Four shaft ends in a robot's wrist drive take the same belt pulley, so 3,200 are needed a year. Each shaft is 20 mm across, with a driving flat 9 mm from its axis over the last 12 mm. Belts are HTD 5M, 9 mm wide, and run 1 to 1 to pulleys of 20 teeth; each belt is guided at one edge by either pulley. Neighbouring belt planes lie as little as 13 mm apart. Peak torque is 2.1 Nm, reversing, at up to 5,030 rpm. The pulleys go on once the shafts are built in, where nothing can support a shaft against a press, and they run dry behind a cover.

Twenty teeth on a 20 mm shaft leave little metal: the grooves reach down to a radius of 13.1 mm, so the wall round the bore is only 3.1 mm. That rules out a keyway. The bore has a flat instead, and the pulley is C45 steel.

With 0.03 mm of play it slides on by hand, so no pressing force reaches the bearings. An M4 set screw on the flat holds it. The screw enters through a tooth groove, and a 4 mm long one ends just below the groove's floor, clear of the belt.

The width is 12 mm, which leaves at least 1 mm to the next pulley. A single rim, 37 mm across and 1.2 mm thick, guides one belt edge; turned over, the same piece guides the other. Blanks are turned on the bar, grooves milled and bores broached, which suits a few thousand a year; the only special tool is the broach, made to the shape of the flatted bore.

Both edges of every groove are rounded to 0.4 mm where they meet the outside, which leaves a land 0.5 mm wide between two grooves. The roots of the belt's teeth have a radius of about 0.4 mm, and sharp edges would cut into them. A stock HTD 5M form cutter rounds the edges as it mills the groove. The M4 thread is wider than its groove and breaks through both edges there, so its mouth is rounded by hand after tapping. The other pulleys on these belts need the same 0.4 mm, which is asked of their designer.

The grooves cannot be milled as drawn, square up to a solid rim: a disc cutter would cut into the rim, and an end mill would leave round groove ends that hold the belt's teeth away from it. The rim must become a separate steel ring, pressed onto a 26 mm shoulder, just below the groove floors, and staked there once the grooves are milled right through.

CAD program (build123d, mm):

```python
"""Wrist pulley."""

import math
from collections import namedtuple
from functools import cache
from build123d import *

SLIDE = 0.03
LEAD_IN = 0.5  # chamfer of every seat and spigot
PITCH = {3: 0.5, 4: 0.7, 5: 0.8, 6: 1, 8: 1.25, 10: 1.5, 12: 1.75}
FINE_PITCH = 1  # for fine threads; this pulley has none
Motor = namedtuple("Motor", "side body length flange spigot circle screw shaft shaft_length key cap sockets socket")
WRIST_MOTOR = Motor(72, 64, 162, 7, 60, 75, 5, 14, 35, 5, 34, (92, 144), 17)
BELT_PITCH = 5
BELT_LAND = 0.57
PULLEY_WIDTH = 12
PULLEY_RIM = 1.2
GROOVE = 3.3
GROOVE_DEPTH = 2.2
GROOVE_EDGE = 0.4  # radius of a groove's two edges, for the roots of the belt's teeth
SMALL_TEETH = 20
PULLEY_SCREW_Z = 6.5
FLATS = {10: 4, 18: 8.5, 20: 9, 30: 14}  # shaft diameter: its driving flat, from the axis
BOTTOM = (Align.CENTER, Align.CENTER, Align.MIN)
TOP = (Align.CENTER, Align.CENTER, Align.MAX)
CUT = Mode.SUBTRACT


def at(way, level, spot=(0, 0)):
    """The place on the face at that level which looks along way ("-Y"); spot gives the other two coordinates."""
    axis = "XYZ".index(way[1])
    origin, normal = [*spot[:axis], level, *spot[axis:]], [0, 0, 0]
    normal[axis] = 1 if way[0] == "+" else -1
    return Location(Plane(tuple(origin), (0, 1, 0) if axis == 0 else (1, 0, 0), tuple(normal)))


def on(way, level, spots=((0, 0),)):
    return [at(way, level, spot) for spot in spots]


def outline(points, radius=0, plane=Plane.XY):
    """A polygon with rounded corners; a third number is that corner's own radius."""
    with BuildSketch(plane) as sketch:
        with BuildLine():
            Polyline([p[:2] for p in points], close=True)
        make_face()
        for p in points:
            if r := p[2] if len(p) > 2 else radius:
                fillet(sketch.vertices().sort_by_distance((*p[:2], 0))[0], r)
    return sketch.sketch


def broken(profile, size=LEAD_IN):
    """(radius, z) of a (diameter, z) profile, listed anticlockwise, with its square outer edges chamfered."""
    points, out = [Vector(d / 2, z) for d, z in profile], []
    for before, p, after in zip(points[-1:] + points, points, points[1:] + points[:1]):
        a, b = p - before, after - p
        square = p.X > 0 and a.normalized().cross(b.normalized()).Z > 0.999 and min(a.length, b.length) > 2.1 * size > 0
        out += [p - a.normalized() * size, p + b.normalized() * size] if square else [p]
    return [(p.X, p.Y) for p in out]


def spun(points, place=Location(), mode=Mode.ADD):
    """Revolves (radius, z) points about the z axis of the place."""
    revolve(place * outline(points, plane=Plane.XZ), Axis(place), mode=mode)


def turned(profile, place=Location(), mode=Mode.ADD):
    spun(broken(profile), place, mode)


def rods(places, d, z0, z1, mode=Mode.ADD):
    """A cylinder from z0 to z1 at each place."""
    with Locations(*[place * Pos(0, 0, z0) for place in places]):
        Cylinder(d / 2, z1 - z0, align=BOTTOM, mode=mode)


Cut = namedtuple("Cut", "kind places size depth")


def tap_drill(cut):
    """Pitch, diameter and depth of the hole that is drilled for a thread."""
    pitch = FINE_PITCH if cut.kind in ("fine", "port") else PITCH[cut.size]
    return pitch, cut.size - pitch, cut.depth + 3 * pitch


def ream_drill(size, depth):
    return round(size) - 0.25, depth + 1


@cache
def chips(kind, size, depth):
    """What one such cut takes away."""
    with BuildPart() as room:
        if kind == "pad":
            Box(*size, depth, align=BOTTOM)
        elif kind in ("face", "spot"):
            outer, inner = size if isinstance(size, tuple) else (size, 0)
            spun([(inner / 2, 0), (outer / 2, 0), (outer / 2, depth), (inner / 2, depth)])
        elif kind == "sink":
            spun([(0, -size / 2), (size / 2, 0), (0, 0)])
        elif kind in ("blind", "socket"):
            spun([(0, -depth - 0.3 * size), (size / 2, -depth), (size / 2, 0), (0, 0)])
        elif kind == "seat":
            spun([(0, -depth), (size / 2, -depth), (size / 2, -LEAD_IN), (size / 2 + LEAD_IN, 0), (0, 0)])
        elif kind in ("tap", "fine", "port", "ream"):
            d, deep = ream_drill(size, depth) if kind == "ream" else tap_drill(Cut(kind, [], size, depth))[1:]
            spun([(0, -deep), (d / 2, -deep), (d / 2, -depth), (size / 2, -depth), (size / 2, 0), (0, 0)])
        else:
            Cylinder(size / 2, depth, align=TOP)
    return room.part


def machine(cuts):
    if cuts:
        add([place * chips(kind, size, depth) for kind, places, size, depth in cuts for place in places], mode=CUT)


def stepped(start, *steps):
    """(diameter, z) points of lengths that follow one another; a step is (diameter, where it ends)."""
    ends = [start, *(z for _, z in steps)]
    return [(d, z) for (d, _), z0, z1 in zip(steps, ends, ends[1:]) for z in (z0, z1)]


def pulley_d(teeth):
    return teeth * BELT_PITCH / math.pi - 2 * BELT_LAND


def groove_section(r):
    """A tooth groove on +x in a pulley of radius r; its rounded edges run out through the outside."""
    x, y, mouth = r - GROOVE_DEPTH + GROOVE / 2, GROOVE / 2 + GROOVE_EDGE, r - GROOVE_DEPTH + GROOVE / 2 + GROOVE_EDGE
    with BuildSketch(Plane.XY) as groove:
        with BuildLine():
            CenterArc((x, 0), GROOVE / 2, 90, 180)
            CenterArc((x, y), GROOVE_EDGE, -90, 90)
            CenterArc((x, -y), GROOVE_EDGE, 0, 90)
            Polyline((mouth, y), (mouth, y + 0.2), (r + 1, y + 0.2), (r + 1, -y - 0.2), (mouth, -y - 0.2), (mouth, -y))
        make_face()
    return groove.sketch


def pulley_profile(teeth, bore):
    """The turned blank; a bore that gets a flat is broached from a smaller one."""
    pilot, mouth = 2 * FLATS[bore] - 0.25 if bore in FLATS else bore, bore + 2 * LEAD_IN
    lead = (mouth - pilot) / 2
    return [*stepped(0, (round(pulley_d(teeth)) + 6, PULLEY_RIM), (pulley_d(teeth), PULLEY_WIDTH)),
            (mouth, PULLEY_WIDTH), (pilot, PULLEY_WIDTH - lead), (pilot, lead), (mouth, 0)]


def flatted_section(d, play):
    """A broached bore with a flat; a negative play makes it a press fit."""
    with BuildSketch() as bore:
        Circle((d + play) / 2)
        with Locations((FLATS[d] + d / 2, 0)):
            Rectangle(d, d, mode=CUT)
    return bore.sketch


def flatted_bore(d, play, z0, z1):
    extrude(Pos(0, 0, z0) * flatted_section(d, play), z1 - z0, mode=CUT)


def key_top(motor):
    return motor.shaft / 2 + {5: 2.3, 8: 3.3}[motor.key]  # DIN 6885 hub depth


def keyed_bore(motor, z0, z1):
    rods([Location()], motor.shaft, z0, z1, CUT)
    with Locations((key_top(motor) / 2, 0, z0)):
        Box(key_top(motor), motor.key, z1 - z0, align=BOTTOM, mode=CUT)


def screw_seat(bore):
    """How far from the axis a pulley's set screw meets the flat or the key."""
    return FLATS.get(bore, key_top(WRIST_MOTOR) - 0.3)


def pulley_cuts(teeth, bore):
    rim = pulley_d(teeth) / 2
    # the thread breaks through both edges of its groove; its mouth is rounded by hand
    return [Cut("through", on("+X", rim, [(0, PULLEY_SCREW_Z)]), 4, math.ceil(rim - screw_seat(bore)))]


teeth = SMALL_TEETH
bore = 20

with BuildPart() as wheel:
    turned(pulley_profile(teeth, bore))
    with BuildSketch(Plane.XY.offset(PULLEY_RIM)):
        with PolarLocations(0, teeth):
            add(groove_section(pulley_d(teeth) / 2))
    extrude(amount=PULLEY_WIDTH, mode=CUT)
    if bore == WRIST_MOTOR.shaft:
        keyed_bore(WRIST_MOTOR, 0, PULLEY_WIDTH)
    else:
        flatted_bore(bore, SLIDE, 0, PULLEY_WIDTH)
    machine(pulley_cuts(teeth, bore))

result = wheel.part
```
